A furnace manipulator stands on a square steel column with a 110 mm hand hole in one face, and this part closes the hole and carries the main air stop valve. The column's face is flat over a width of 152 mm and has four M6 threads on a 124 mm square about the hole. The valve's body, 70 × 50 × 40 mm, sits inside the column with two M5 threads 56 mm apart, level with the hole's middle; its 40 mm mushroom button must pass to the outside. A hurried operator may hit the button with 200 N. The air is dusty, and fitters open the hole to reach the tubes behind it. We need 25 a year.

The part closes a hole, holds a valve and takes a blow, so a flat plate is enough. It is laser-cut from 3 mm S235 and painted.

At 148 mm square it stays 2 mm inside the flat on each side and overlaps the hole by 19 mm. Four 6.6 mm holes on the 124 mm square take the column's screws. The middle hole is 42 mm, so the 40 mm button passes through with the valve already assembled. Two 5.5 mm holes, 56 mm apart, hold the valve from outside. Valve and cover therefore come off together, and the whole 110 mm hole is free for a hand.

Taken as a strip 106 mm wide over a 110 mm span, the plate sees 200 × 110 / 4 = 5,500 N mm, or about 35 MPa. The corners have a 10 mm radius.

The part in OpenSCAD (millimetres):

```openscad
// Hand hole cover.

$fn = 96;

CLEAR_5 = 5.5;
CLEAR_6 = 6.6;
FOOT_R = 10;
HAND_COVER = [148, 3];
HAND_SCREWS = 124;
MAIN_SCREWS = 56;
MUSHROOM_D = 40;

module rounded(length, width, r) {
    offset(r = r)
        square([length - 2 * r, width - 2 * r], center = true);
}

module holes(d, points = [[0, 0]]) {
    for (p = points)
        translate(p)
            circle(d = d);
}

// Both ends of a side, or its middle if the side is 0.
function ends(d) = d == 0 ? [0] : [-d / 2, d / 2];

// Four corners of a rectangle, or two ends of a line if one side is 0.
function grid(dx, dy) = [for (x = ends(dx), y = ends(dy)) [x, y]];

linear_extrude(height = HAND_COVER[1])
    difference() {
        rounded(HAND_COVER[0], HAND_COVER[0], FOOT_R);
        holes(CLEAR_6, grid(HAND_SCREWS, HAND_SCREWS));
        holes(CLEAR_5, grid(MAIN_SCREWS, 0));
        holes(MUSHROOM_D + 2);
    }
```
